This is the front half of a toy robot's body, which closes over the drive. Datum: x sideways from the middle, y up from the sole of the toy's pedestal, z forward from the seam with the rear half.
- The rear half offers 4.8 mm sockets, 1 mm deep, with screw holes from behind: at (±38.3, 94.3) with floors at z = -3.6, and at (±26, 35.5) with floors at z = 11.8.
- Each leg's round top, 22.4 mm across, turns about (±26, 35.5) and reaches z = 6.5. Its gear ends at z = 12.9. The thigh, which reaches z = 12.2, swings up beside the body to about y = 50. No finger may reach the gears.
- An 18 mm disc on each arm turns in the shoulder, up to z = 3.6.
- The neck has a groove from y = 99.9 to 101, 26 mm wide and 9 mm deep at the seam.
- The gearbox's face is at z = 9.2, and needs backing at (±6.9, 28.2).
- A clear window shows through the chest, 57.8 mm wide, from y = 57.9 to 88.1.
- A 4 mm shaft leaves the underside at x = 0.
- Each hip carries 2 N; children drop the toy.
- 200,000 a year, from a straight-opening tool.

The body needs a closed, tough skin at 200,000 a year, so this half is injection moulded in ABS with a 1.5 mm wall. Everything draws along z. Neck, shoulders, hips and shaft pass through openings in the seam, which need no slides.

Four bosses, 4.6 mm at the tip, enter the rear sockets with 0.2 mm of play. Their tips have a 0.4 mm lead-in, since all four must find their sockets at once. Two more bosses end 0.1 mm in front of the gearbox and keep it from moving forward.

The hip slots are 6.8 mm deep, which leaves 0.3 mm beside the leg's round top. Walls 1.2 mm thick line the pocket next to each slot and shut off the gears. Fins stop 0.15 mm ahead of the hip gear and hold the leg endwise.

At the top a 1.0 mm lip grips the neck's 1.1 mm groove. The decorative grooves are 0.5 mm deep, so about 1 mm of wall remains behind them.

The part in CadQuery (millimetres):

```python
"""Torso front."""

import math
import cadquery as cq

WALL, RIB, PLATE = 1.5, 1.2, 1.5
DRAFT = 0.6
SKIN_DRAFT = 1.5
CORNER_R = 0.7
PLAY = 0.2
GROOVE_W, GROOVE_DEPTH = 0.9, 0.5
FAR = 45  # beyond every shell's skin
PILOT = 1.8
BOSS_D = 4.6
PILOT_MOST, NOSE = 18, 0.4  # the deepest pilot, and the lead-in on a boss's tip


def paired(half):
    """An outline from its left half, listed from the bottom up."""
    return [*half, *((-p[0], *p[1:]) for p in reversed(half) if p[0])]


def sided(point, hand):
    return (hand * point[0], *point[1:])


def oblong(x0, x1, y0, y1, r=0):
    return [(x0, y0, r), (x1, y0, r), (x1, y1, r), (x0, y1, r)]


NECK_HALF, NECK_DEPTH, NECK_SLOPE, NECK_FLANGE = 13, 9, 3.5, 2.4
NECK_Y, NECK_PLAY = (97.9, 99.9, 101), 0.05  # its flange, and the groove above it that grips the torso's top
# each form: rim, crown, depth, full
CHEST_RIM = paired([(26, 33, 5), (42.4, 41.4, 4), (39.6, 84, 50), (32, 101, 5)])
CHEST = (CHEST_RIM, paired([(7, 52), (11, 54), (11, 66), (9, 70)]), 31.3, [0.72, 0.62, 0.64, 0.82, 0.82, 0.64, 0.62, 0.72])
PELVIS_RIM = paired([(0, 22, 120), (37.6, 24.2, 11.3), (37, 52, 2)])
PELVIS = (PELVIS_RIM, [12, 14, 2, 14, 12], 23.4, [0.7] * 5)
KEEL_Y = 19.4
KEEL = (paired([(7.5, KEEL_Y, 14), (13.3, 21.4, 1.2), (13.3, 31, 1.2)]), paired([(2.5, 20.4), (4.3, 20.9), (4.3, 30)]), 13.6, None)
COLLAR = (oblong(-16.6, 16.6, 90, 101.45, 0.8), [1, 1.2, 1.1, 1.2], 20.4, None)
CHEST_LENS = [(0, 57.9), (19.6, 59.2), (28.9, 70.4), (19.3, 87.3), (0, 88.1)]
BELT_Y, BELT_W = 70, 3.2
DIMPLES, DIMPLE_PITCH, DIMPLE_Y, DIMPLE_D = 4, 13, 51.6, 6.2
BELLY_LINE, LOBE_LINE = [(18, 33), (0, 29)], [(27.4, 34.6), (25.4, 26.8)]
SHOULDER, BALL_R, SHOULDER_JOINT = (38.3, 94.3), 9.2, -3.6
BALL_SLOT_DEPTH = 4
HIP, HIP_JOINT = (26, 35.5), 11.8
DRUM_R, DRUM_DEPTH, DRUM_GAP = 11.2, 6.5, 0.3  # the leg's round top shuts its slot in the pelvis at every angle
HIP_SLOT = oblong(17.8, 50, 10, 44.7)
HIP_POCKET, HIP_POCKET_DEPTH = [(38.2, 30), (50, 30), (50, 54.5), (33.2, 54.5, 2.5), (36.3, 45, 10)], 12.9  # the thigh swings into it
SPIN_SHAFT_D = 4
CASE_IN = 7.7
CASE_OUT = CASE_IN + PLATE
CASE_PEGS = paired([(6.9, 28.2)])  # where two bosses back the gearbox
ROCKER_Z = (9.6, 12.9)
HIP_TEETH_Z = (8.8, ROCKER_Z[1])
HIP_HUB_D = 9.8
CUP_Z = (-1.3, 0.7, 2.5)
SKIN_SECTIONS = 16


def moved_in(points, by):
    """A polygon with each edge moved inward."""
    n, out = len(points), []
    by = by if isinstance(by, list) else [by] * n
    ways = [(cq.Vector(*points[(k + 1) % n][:2]) - cq.Vector(*points[k][:2])).normalized() for k in range(n)]
    for k, p in enumerate(points):
        a, b, turn = ways[k - 1], ways[k], ways[k - 1].cross(ways[k]).z
        shift = (b * by[k - 1] - a * by[k]) * (1 / turn)
        out.append((p[0] + shift.x, p[1] + shift.y, *(r and max(r - math.copysign(1, turn) * (by[k - 1] + by[k]) / 2, 0.3) for r in p[2:])))
    return out


def corners(points):
    """For each rounded corner: the shares of the edges before and after that it takes, and its arc's weight."""
    n, spots = len(points), [cq.Vector(*p[:2]) for p in points]
    edges = [spots[(k + 1) % n] - spots[k] for k in range(n)]
    turns = [edges[k - 1].getAngle(edges[k]) for k in range(n)]
    want = [points[k][2] * math.tan(turns[k] / 2) if points[k][2:] else 0 for k in range(n)]
    room = [min(1, 0.94 * edges[k].Length / (want[k] + want[(k + 1) % n] or 1e-6)) for k in range(n)]
    take = [want[k] * min(room[k - 1], room[k]) for k in range(n)]
    return [(take[k] / edges[k - 1].Length, take[k] / edges[k].Length, math.cos(turns[k] / 2)) for k in range(n)]


def outline(points, z=0):
    """A closed wire through (x, y, corner radius)."""
    n, spots, edges = len(points), [cq.Vector(p[0], p[1], z) for p in points], []
    ends = [(v + (spots[k - 1] - v) * a, v + (spots[(k + 1) % n] - v) * b) for k, (v, (a, b, _)) in enumerate(zip(spots, corners(points)))]
    for k, (a, b) in enumerate(ends):
        if (a - b).Length > 1e-6:
            edges.append(cq.Edge.makeTangentArc(a, spots[k] - a, b))
        edges.append(cq.Edge.makeLine(b, ends[(k + 1) % n][0]))
    return cq.Wire.assembleEdges(edges)


def skin_section(ring, shares):
    """A closed wire round the skin: a curve at each corner, and a straight run to the next."""
    n, edges = len(ring), []
    ends = [(v + (ring[k - 1] - v) * a, v + (ring[(k + 1) % n] - v) * b) for k, (v, (a, b, _)) in enumerate(zip(ring, shares))]
    for k, (a, b) in enumerate(ends):
        weight = shares[k][2]
        pull = 4 * weight / (3 * (1 + weight))
        edges.append(cq.Edge.makeBezier([a, a + (ring[k] - a) * pull, b + (ring[k] - b) * pull, b]))
        edges.append(cq.Edge.makeLine(b, ends[(k + 1) % n][0]))
    return cq.Wire.assembleEdges(edges)


def pillow(form, wall=0.0):
    """The solid under a sculpted skin, which leaves the parting with its draft and rounds over into the crown. With wall: the room inside."""
    base, crown, deep, full = form
    n, rim, depth = len(base), moved_in(base, wall), deep - wall
    crown = crown if isinstance(crown[0], tuple) else moved_in(base, crown)
    middle = lambda ring, k: (cq.Vector(*ring[k][:2]) + cq.Vector(*ring[(k + 1) % n][:2])) * 0.5
    reach = [
        (middle(base, k) - middle(crown, k)).dot((cq.Vector(*base[k][:2]) - middle(base, k)).normalized().cross(cq.Vector(0, 0, -1)))
        for k in range(n)
    ]
    crown = moved_in(crown, [wall * max(0, min(1, 1.25 - abs(r) / 6)) for r in reach])
    full = full or [1 - 0.45 * min(1, (abs(reach[k - 1]) + abs(reach[k])) / 2 / deep) for k in range(n)]
    rows = [[], [], [], []]
    for p, leaning, top, k in zip(rim, moved_in(rim, 1), crown, full):
        foot, top = cq.Vector(*p[:2]), cq.Vector(*top[:2])
        flank = foot + (cq.Vector(*leaning[:2]) - foot) * (math.tan(math.radians(SKIN_DRAFT)) * k * depth)
        for row, spot, level in zip(rows, (foot, flank, top + (flank - top) * k, top), (0, k * depth, depth, depth)):
            row.append(spot + cq.Vector(0, 0, level))
    shares, sections = corners(rim), []
    for step in range(SKIN_SECTIONS + 1):
        t = step / SKIN_SECTIONS
        a, b, c, d = (1 - t) ** 3, 3 * t * (1 - t) ** 2, 3 * t**2 * (1 - t), t**3
        ring = [p * a + q * b + r * c + s * d for p, q, r, s in zip(*rows)]
        sections.append(skin_section(ring, shares))
    return cq.Solid.makeLoft(sections)


def dome(at, r):
    place = cq.Plane((*at, 0), (0, -1, 0), (0, 0, 1))
    return cq.Solid.makeSphere(r, cq.Vector(0, 0, 0), cq.Vector(0, 0, 1), 0, 90, 360).moved(cq.Location(place))


def taper(length, draft=DRAFT):
    return abs(length) * math.tan(math.radians(draft))


def post(at, root, tip, d, draft=DRAFT):
    """A boss or a core pin along z, d across at its tip."""
    way = cq.Vector(0, 0, math.copysign(1, root - tip))
    return cq.Solid.makeCone(d / 2, d / 2 + taper(root - tip, draft), abs(root - tip), cq.Vector(*at, tip), way)


def pilot(at, mouth, end, d=PILOT):
    return post(at, mouth, end, d - 2 * taper(mouth - end, 0.5), 0.5)


def bore(start, end, d):
    """A cylinder that lies in the parting."""
    way = cq.Vector(*end) - cq.Vector(*start)
    return cq.Solid.makeCylinder(d / 2, way.Length, cq.Vector(*start), way)


def block(points, root, tip, by=None):
    """A rib or a pocket along z: points at its root, and each edge moved in at its tip by the draft, or as given."""
    return cq.Solid.makeLoft([outline(points, root), outline(moved_in(points, taper(tip - root) if by is None else by), tip)], True)


def rib(points, root, tip):
    """As block, with points at its tip."""
    return block(points, tip, root, -taper(tip - root))


def height(room, at):
    """How far a room reaches from the parting there."""
    line = cq.Edge.makeLine(cq.Vector(*at, 0), cq.Vector(*at, FAR))
    return max(v.Z for v in room.intersect(line).Vertices())


def nosed(at, root, tip, d):
    """A boss with a lead-in on its tip."""
    shoulder = tip + math.copysign(NOSE, root - tip)
    return (
        cq.Workplane("XZ", origin=(*at, 0))
        .polyline([(0, tip), (d / 2 - NOSE, tip), (d / 2 + taper(NOSE), shoulder), (d / 2 + taper(root - tip), root), (0, root)])
        .close()
        .revolve(360, (0, 0, 0), (0, 1, 0))
        .val()
    )


def bosses(places, joint):
    return [nosed(p, FAR, joint, BOSS_D) for p in places]


def boss_tips(places, joint):
    return [nosed(p, 0, joint, BOSS_D) for p in places]


def pilots(places, reach, joint):
    return [pilot(p, joint, min(reach - 0.8, joint + PILOT_MOST)) for p in places]


def neck(grown, y0, y1):
    """The neck's six-sided section, which keeps the head facing front."""
    lean = taper(NECK_DEPTH + grown)
    return block(oblong(-NECK_HALF - grown, NECK_HALF + grown, y0, y1), 0, NECK_DEPTH + grown, [lean, NECK_SLOPE, lean, NECK_SLOPE])


SHOULDERS, HIPS = paired([SHOULDER]), paired([HIP])


def torso_skin(inset=0.0):
    forms = [pillow(form, inset) for form in (PELVIS, KEEL, COLLAR)]
    return pillow(CHEST, inset).fuse(*forms, *(dome(p, BALL_R - inset) for p in SHOULDERS))


def both(*shapes):
    return [copy for shape in shapes for copy in (shape, shape.mirror("YZ"))]


def torso_notches():
    """Openings in the seam: the legs' slots and pockets, shoulder levers, the neck with the seats for its flange and shoulder, and spin shaft."""
    slot, pocket = block(HIP_SLOT, 0, DRUM_DEPTH + DRUM_GAP), block(HIP_POCKET, 0, HIP_POCKET_DEPTH)
    seats = [neck(NECK_FLANGE + PLAY, NECK_Y[0], NECK_Y[1] + NECK_PLAY), neck(WALL + PLAY, NECK_Y[2] - NECK_PLAY, 104)]
    shaft = bore((0, KEEL_Y - 1), (0, KEEL_Y + WALL + 0.6), SPIN_SHAFT_D + 0.5)
    return [*both(slot, pocket, post(SHOULDER, 0, BALL_SLOT_DEPTH, 2 * BALL_R + 0.1)), neck(NECK_PLAY, NECK_Y[1] - 1, 103), *seats, shaft]


def pocket_linings():
    """Each hip pocket's back wall and roof shut off the gears behind them."""
    return both(rib(moved_in(HIP_POCKET, -RIB), FAR, 0).cut(block(HIP_POCKET, 0, FAR)))


def hip_fins(tip, angles):
    """Fins round a hip's post hold the leg endwise."""
    fin = rib(oblong(0, HIP_HUB_D / 2 + 0.2, -0.5, 0.5), FAR, tip)
    return both(*(fin.moved(cq.Location(cq.Vector(*HIP, 0), cq.Vector(0, 0, 1), angle)) for angle in angles))


def torso_room(skin, inside):
    room, *behind = sorted(skin.cut(*pocket_linings()).Solids(), key=lambda solid: solid.Volume(), reverse=True)
    roof = HIP_POCKET[2][1] + RIB
    on_roofs = [
        edge
        for edge in room.Edges()
        if edge.Length() > DRUM_DEPTH
        and all(roof - 0.05 < edge.positionAt(u).y < roof + 0.5 for u in (0, 0.5, 1))
        and abs(edge.positionAt(0.5).x) > HIP[0] + DRUM_R
    ]
    room = room.fillet(CORNER_R, on_roofs)
    return room.fuse(*behind, *torso_notches()).cut(*inside)


def belly_groove():
    """The band along the belly's arc, with round ends."""
    (x, y), (_, low) = BELLY_LINE
    half, rise = GROOVE_W / 2, y - low
    r = (x**2 + rise**2) / (2 * rise)
    across = (half * x / r, half * (rise - r) / r)
    outer, inner = (x + across[0], y + across[1]), (x - across[0], y - across[1])
    end = (x - across[1], y + across[0])
    return (
        cq.Workplane("XY")
        .moveTo(*outer)
        .threePointArc((0, low - half), sided(outer, -1))
        .threePointArc(sided(end, -1), sided(inner, -1))
        .threePointArc((0, low + half), inner)
        .threePointArc(end, outer)
        .close()
        .extrude(FAR)
    )


def lobe_groove():
    (x0, y0), (x1, y1) = LOBE_LINE
    return (
        cq.Workplane("XY", origin=((x0 + x1) / 2, (y0 + y1) / 2, 0))
        .slot2D(math.hypot(x1 - x0, y1 - y0) + GROOVE_W, GROOVE_W, math.degrees(math.atan2(y0 - y1, x0 - x1)))
        .extrude(FAR)
    )


room = torso_skin(WALL)
posts = [*bosses(SHOULDERS, SHOULDER_JOINT), *bosses(HIPS, HIP_JOINT), *bosses(CASE_PEGS, CASE_OUT + 0.1)]
shoulders = [*(post(p, FAR, CUP_Z[2] + 0.1, 6.2) for p in SHOULDERS), *hip_fins(HIP_TEETH_Z[1] + 0.15, (60, 180, 300))]
lines = belly_groove().val().fuse(*both(lobe_groove().val())).cut(pillow(PELVIS, GROOVE_DEPTH))
dimples = cq.Workplane("XY", origin=(0, DIMPLE_Y, 0)).rarray(DIMPLE_PITCH, 1, DIMPLES, 1).circle(DIMPLE_D / 2).extrude(FAR)
marks = (
    cq.Workplane("XY", origin=(0, BELT_Y, 0))
    .rect(2 * FAR, BELT_W)
    .extrude(FAR)
    .union(dimples)
    .cut(pillow(CHEST, GROOVE_DEPTH))
)
lens = (
    cq.Workplane("XY")
    .moveTo(*sided(CHEST_LENS[1], -1))
    .threePointArc(CHEST_LENS[0], CHEST_LENS[1])
    .lineTo(*CHEST_LENS[2])
    .lineTo(*CHEST_LENS[3])
    .threePointArc(CHEST_LENS[4], sided(CHEST_LENS[3], -1))
    .lineTo(*sided(CHEST_LENS[2], -1))
    .close()
    .extrude(FAR)
)
screws = [
    *pilots(SHOULDERS, BALL_R - WALL, SHOULDER_JOINT),
    *pilots(HIPS, height(room, HIP), HIP_JOINT),
    *pilots(CASE_PEGS, height(room, CASE_PEGS[0]), CASE_OUT + 0.1),
]

result = (
    cq.Workplane(obj=torso_skin())
    .cut(marks)
    .cut(lines)
    .cut(torso_room(room, [*posts, *shoulders]))
    .cut(lens)
    .union(cq.Compound.makeCompound(boss_tips(SHOULDERS, SHOULDER_JOINT)))
    .cut(cq.Compound.makeCompound(screws))
)
```
